Each of the twelve stator teeth of a 220 V servo motor needs a former that insulates its coil and brings out both wire ends. That is 600,000 a year.

Datum: middle of the stator on its axis, x along the tooth, z toward the shaft end. The tooth is 4.2 mm wide and 30.45 mm long in z. The former slides on from outside, against a shoulder at x 16, and is trapped by flats at x 24. Its neighbours stand 30 degrees away on either side. The coil has 72 turns of 0.375 mm wire.

A circuit ring seats on all twelve at z -19.7. It takes two bought pins from each, 0.8 mm thick and 6 mm long, at x 24.1 and y ±2.2. The iron ring that traps the formers comes on from +z at 180 °C, must stop at z -15.2, and has notches 4.26 mm wide with floors at x 24.58. The winding runs at 135 °C.

Thin walls, 220 V and a short touch of 180 °C iron call for PPS-GF40, injection-moulded along the tooth with slides for the winding space.

Walls are 0.8 mm. The opening is 4.5 mm wide and narrows slightly outward for draft. The outer face at x 23.9 keeps 0.1 mm from the flats. The cheeks are 8.3 mm wide at the bore and 12.2 mm at the yoke, which just fits between neighbours at 30 degrees. The room between them widens the same way and holds 77 turns, so 72 go in without force.

The outer cheek reaches 4.5 mm past the iron and is the circuit ring's seat. Two posts, 2.4 mm wide, hold the pins and stop the iron ring at z -15.2. A slot 1 mm wide takes the first wire down to the barrel, clear of the layers above. At the other end a wedge grows from 3 to 4.2 mm in width and leads the ring's notch onto the tooth.

The part in CadQuery (millimetres):

```python
"""Bobbin. Slides onto the tooth that points along +X. The connection ring seats on its outer cheek. Origin: the middle of the stator."""

import cadquery as cq

SHEET = 0.35
SHEETS = 87
STACK = SHEET * SHEETS
Z_STACK = 55.1
Z_MIDDLE = Z_STACK + STACK / 2
TOOTH_W = 4.2
TOOTH_ROOT = 16
TOOTH_TIP = 24.6
TOOTH_PRESS = 0.02  # on each tooth's tip; the yoke goes on at 180 C, when it clears the tips by 0.03
TOOTH_PLAY = 0.03  # at each flank, in its notch of the yoke
YOKE_FLAT = 24
BOBBIN_WALL = 0.8
BOBBIN_PLAY = (0.1, 0.15, 0.2)  # under the yoke, to each side of the tooth, at each end of the stack
CHEEK_T = 0.86
CHEEK_W = (8.3, 12.2)  # at the bore, at the yoke
CHEEK_REACH = (3, 4.5)  # beyond the stack: at the bore, at the yoke
BOBBIN_L = STACK + 2 * CHEEK_REACH[1]
GUIDE_TIP = (3, 0.1)  # width and height, at its end, of the wedge that leads the yoke's notch onto the tooth
TERMINAL = (24.1, 2.2)  # two pins on each bobbin: out from the axis, and to each side
TERMINAL_PIN = (0.8, 6, 0.25)  # diameter, length, point
TERMINAL_POST = (2.4, 3)  # width, height from the stack's end
START_SLOT = 1  # takes the start of the wire down to the barrel, clear of the layers
BOARD_T = 1.6
Z_RING = Z_MIDDLE - BOBBIN_L / 2 - BOARD_T
PIN_TAIL = 0.5  # beyond the connection ring
TERMINALS = [(TERMINAL[0], side * TERMINAL[1]) for side in (-1, 1)]  # start, finish

BARREL = (TOOTH_W + 2 * (BOBBIN_PLAY[1] + BOBBIN_WALL), STACK + 2 * (BOBBIN_PLAY[2] + BOBBIN_WALL))
BOBBIN_TOP = YOKE_FLAT - BOBBIN_PLAY[0]
CHEEKS = list(zip((TOOTH_ROOT, BOBBIN_TOP), (1, -1), CHEEK_W, CHEEK_REACH))  # outer face, way to the coil, width, reach
POST_END = -STACK / 2 - TERMINAL_POST[1]
PIN_TIP = Z_RING - Z_MIDDLE - PIN_TAIL


def bobbin_lugs():
    """On the outer cheek: two posts for the pins, on which the yoke stops, and at the other end the wedge that leads it in."""
    root = BOBBIN_TOP - BOBBIN_WALL / 2
    posts = (
        cq.Workplane("XY", origin=(0, 0, POST_END))
        .pushPoints([(root, y) for _, y in TERMINALS])
        .rect(TERMINAL[0] + TERMINAL_POST[0] / 2 - root, TERMINAL_POST[0], centered=(False, True))
        .extrude(TERMINAL_POST[1])
    )
    z = STACK / 2 + BOBBIN_PLAY[2]
    width, height = GUIDE_TIP
    wedge = (
        cq.Workplane("XY", origin=(BOBBIN_TOP, 0, z))
        .rect(TOOTH_TIP - TOOTH_PRESS - TOOTH_PLAY - BOBBIN_TOP, TOOTH_W, centered=(False, True))
        .workplane(offset=BOBBIN_L / 2 - z)
        .rect(height, width, centered=(False, True))
        .loft(ruled=True)
    )
    return posts.union(wedge)


def pin_holes():
    return (
        cq.Workplane("XY", origin=(0, 0, PIN_TIP))
        .pushPoints(TERMINALS)
        .circle(TERMINAL_PIN[0] / 2)
        .extrude(TERMINAL_PIN[1])
    )


bobbin = (
    cq.Workplane("YZ", origin=(TOOTH_ROOT, 0, 0))
    .rect(*BARREL)
    .extrude(BOBBIN_TOP - TOOTH_ROOT)
    .edges("|X")
    .fillet(BOBBIN_WALL)
)

for x, way, width, reach in CHEEKS:
    edge, middle = x + way * BOBBIN_WALL, x + way * CHEEK_T
    cheek = (
        cq.Workplane("XY")
        .polyline([(x, -width / 2), (edge, -width / 2), (middle, 0), (edge, width / 2), (x, width / 2)])
        .close()
        .extrude(STACK / 2 + reach, both=True)
        .edges("|X")
        .fillet(1)
    )
    bobbin = bobbin.union(cheek)

bobbin = bobbin.cut(
    cq.Workplane("YZ", origin=(TOOTH_ROOT, 0, 0))
    .rect(BARREL[0] - 2 * BOBBIN_WALL, BARREL[1] - 2 * BOBBIN_WALL)
    .extrude(BOBBIN_TOP - TOOTH_ROOT, taper=0.6)
)

# ways for the wire
for width, floor in ((2 * TERMINAL[1] + TERMINAL_POST[0], POST_END), (START_SLOT, -BARREL[1] / 2)):
    bobbin = bobbin.cut(
        cq.Workplane("YZ", origin=(BOBBIN_TOP, 0, floor - CHEEK_REACH[1] / 2))
        .rect(width, CHEEK_REACH[1])
        .extrude(-2 * CHEEK_T)
    )

result = bobbin.union(bobbin_lugs()).cut(pin_holes())
```
